Each end of a stator stack needs a piece that carries the coils' end turns and keeps them off the iron. The same piece should serve both ends.

Heights are from the stack's end face. The stack has twelve teeth 6 mm wide, a 46 mm bore, slot floors 33.5 mm from the axis, and two 2 mm holes at a radius of 35.4 mm, at 90° and 270° on tooth centrelines. Film liners, 0.25 mm thick, stand 2.5 mm out of the slots; they must slide in easily and then be trapped. A needle winds 0.6 mm wire and needs 2.2 mm free in each slot. The end turns build up about 4.4 mm.

The housing's bore is 74 mm, and 4 mm beside the 0° line a 3 mm pin reaches in to 36.3 mm. At one end a circuit board of 73 mm rests 9 mm up and must be held from turning by four 4.4 mm notches at 45°. At the other end the next part begins at 11 mm. Expect 140 °C, and soldering nearby.

Winding tension, solder heat and 140 °C call for a stiff plastic that keeps its shape, so I mould it in PPS with 40 % glass.

The ring, 73.4 mm outside and 46.6 mm inside, has twelve arms 3.6 mm thick over the teeth. With 4.4 mm of winding, the end turns reach 8 mm and stay below the 9 mm rim on which the board rests. Fences 7.5 mm high keep them out of the rotor's bore. The arms' edges are bevelled where the wire bends.

Next to the iron each slot opening is a funnel, set back 0.4 mm, which guides the liners in. At 2.6 mm a ledge closes over them, so neither liner can creep out. The mould parts under these ledges.

Two pegs, 3 mm long, locate the piece on the stack. Four lugs on the rim, 4 mm wide and 1.5 mm high, enter the board's notches and end at 10.5 mm, clear of the next part at the other end. A 0.5 mm flat on the outside clears the pin by 0.1 mm and takes the gate's scar.

The part in build123d (millimetres):

```python
"""End insulator."""

from math import cos, pi, radians, sin, tan
from build123d import *

DRAFT = 1.7
GATE_FLAT = 0.5  # mouldings: the gate's scar lies below the rim
SLOTS = 12
TOOTH_W = 6
SHOE_X = 24.8
YOKE_X = 33.5
SLOT_R = 0.5
NEEDLE_LANE = 2.2  # left free in the middle of each slot for the winding needle
PEG_D, PEG_R, PEG_L = 2, 35.4, 3
LINER_T = 0.25
LINER_OUT = 2.5
LINER_PLAY = 0.03
CAP_T, CAP_OD, CAP_ID, CAP_WALL, CAP_H, FENCE_H = 3.6, 73.4, 46.6, 1.8, 9, 7.5  # end insulator
LEDGE_Z, FUNNEL = LINER_OUT + 0.1, 0.4  # the liners run into funnels and are shut in under ledges
LUG_W, LUG_H = 4, 1.5  # lugs that keep the circuit board from turning
COIL_X = (25.2, 32.9)
COIL_GAP = NEEDLE_LANE / 2 / cos(pi / SLOTS)


def polar(r, angle):
    return r * cos(radians(angle)), r * sin(radians(angle))


def circle_of(r, count, start=0):
    return [polar(r, start + 360 * k / count) for k in range(count)]


def lean(depth, angle=DRAFT):
    """How far a drafted wall moves over its depth."""
    return depth * tan(radians(angle))


PEGS = circle_of(PEG_R, 2, 90)


def outline(points, plane=Plane.XY):
    """A closed sketch through (x, y) or (x, y, corner radius)."""
    with BuildSketch(plane) as sketch:
        with BuildLine():
            Polyline(*[p[:2] for p in points], close=True)
        make_face()
        for x, y, radius in (p for p in points if len(p) == 3):
            fillet(sketch.vertices().sort_by_distance((x, y, 0))[0], radius)
    return sketch.sketch


def section(points):
    """The half section of a round piece through (r, z), to be revolved."""
    return outline(points, Plane.XZ)


def mirrored_slot(side):
    """Both flanks of the slot that follows the tooth on x, from the points of one flank."""
    c, s = polar(1, 360 / SLOTS)
    return [*side, *[(x * c + y * s, x * s - y * c, *r) for x, y, *r in side[::-1]]]


def insulator_slot(z, room):
    """The opening between two arms of the end insulator; room is how far it stands back from the iron's slot."""
    flank, yoke = TOOTH_W / 2 - room, YOKE_X + max(room, LINER_PLAY)
    return outline(mirrored_slot([(CAP_ID / 2 - 2, flank), (yoke, flank, SLOT_R), (yoke, lean(yoke, 180 / SLOTS) - COIL_GAP)]), Plane.XY.offset(z))


wall, ledge, flat = CAP_OD / 2 - CAP_WALL, LINER_PLAY + LINER_T, CAP_OD / 2 - GATE_FLAT
funnel = loft([insulator_slot(0, FUNNEL), insulator_slot(LEDGE_Z, LINER_PLAY)])
mouth = extrude(insulator_slot(LEDGE_Z, -ledge), dir=(0, 0, 1), amount=CAP_T - LEDGE_Z)
with BuildPart() as cap:
    revolve(section([(CAP_ID / 2, 0), (CAP_OD / 2, 0), (CAP_OD / 2 - 0.2, CAP_H), (wall + 0.15, CAP_H), (wall, CAP_T), (CAP_ID / 2, CAP_T)]), Axis.Z)
    with BuildSketch(Plane.YZ.offset(COIL_X[0] - 0.1)):  # the wire bends over bevelled edges
        for side in (1, -1):
            with Locations((side * (TOOTH_W / 2 + ledge), CAP_T)):
                Rectangle(0.7, 0.7, rotation=45)
    bevels = extrude(dir=(1, 0, 0), amount=COIL_X[1] - COIL_X[0] + 0.1, mode=Mode.PRIVATE)
    for cut in (funnel, mouth, bevels):
        with PolarLocations(0, SLOTS):
            add(cut, mode=Mode.SUBTRACT)
    extrude(section([(flat, 0), (flat + 1, 0), (flat + 1, CAP_H), (flat - 0.2, CAP_H)]), amount=10, both=True, mode=Mode.SUBTRACT)
    with BuildSketch(Plane.XY.offset(CAP_T)):  # fences keep the end turns out of the bore
        with PolarLocations(SHOE_X - 0.7, SLOTS):
            Rectangle(1.3, TOOTH_W)
    extrude(amount=FENCE_H - CAP_T, taper=1.5)
    with BuildSketch(Plane.XY.offset(CAP_H)):
        with PolarLocations(wall + CAP_WALL / 2, 4, 45):
            Rectangle(1.2, LUG_W)
    extrude(amount=LUG_H, taper=2)
    with BuildSketch():
        with Locations(*PEGS):
            Circle(PEG_D / 2 - 0.12)
    extrude(dir=(0, 0, -1), amount=PEG_L, taper=2)

result = cap.part
```
